A drumming robot strikes upright objects with a stick swung by a small gearmotor, which stalls at 8 mN m and must repeat the stroke three times a second. The motor's arm carries a 1.5 mm pin, parallel to the turning axis and 9 mm from it, standing 6.5 mm above the arm's face. Epoxy joins the two: it sticks to the tube's butt, but hardly to the arm, which is acetal, so it runs right round the arm and holds it by its shape. At rest the stick points up and leans 9.5° sideways, toward the motor's side of the arm. The object's face is 58 mm ahead of the axis and should be reached within 40° of swing; nothing may stand more than 125 mm above the axis. The stick should ring when it hits. Fifty are made a year.

A fast stroke from 8 mN m needs a light stick, and a clear ring needs metal. I saw it from aluminium tube, 6 mm across with a 0.5 mm wall. It weighs 8.6 mm² × 93.5 mm × 2.7 g/cm³ = 2.2 g; a solid rod of that size would have 3.3 times the mass and inertia.

At 93.5 mm long, the tip swings on a radius of about 98 mm. It meets the object after roughly 34°, inside the 40° allowed, and stays under the height limit.

A 1.6 mm hole through both walls, 3.5 mm from the butt, slips over the arm's pin. It is drilled 9.5° off square, so the pin itself sets the sideways lean. The stick can still turn about the round pin, so it must be held upright until the epoxy has set; the epoxy then carries the motor's torque into the tube. The hole runs parallel to the turning axis, through the sides of the tube where bending stress is lowest, so it hardly weakens the tube: full motor torque gives 8 N mm / 11 mm³ = 0.7 MPa.

The part in FreeCAD (millimetres):

```python
"""Snare stick."""

import FreeCAD as App
import Part
from FreeCAD import Vector

TUBE_D = 6
TUBE_WALL = 0.5
TUBE_BUTT = 3.5
CROSS_HOLE = 1.6
SNARE_L = 93.5
SNARE_LEAN = 9.5


def tube(length):
    """The cross hole for the arm's pin is cut later, through the origin and square to the x axis."""
    base = Vector(0, 0, -TUBE_BUTT)
    stick = Part.makeCylinder(TUBE_D / 2, length, base)
    bore = Part.makeCylinder(TUBE_D / 2 - TUBE_WALL, length + 2, base - Vector(0, 0, 1))
    return stick.cut(bore)


pin_hole = Part.makeCylinder(CROSS_HOLE / 2, 2 * TUBE_D, Vector(0, 0, -TUBE_D))
pin_hole.rotate(Vector(0, 0, 0), Vector(1, 0, 0), 90 + SNARE_LEAN)
stick = tube(SNARE_L).cut(pin_hole)

result = stick
Part.show(result)
```
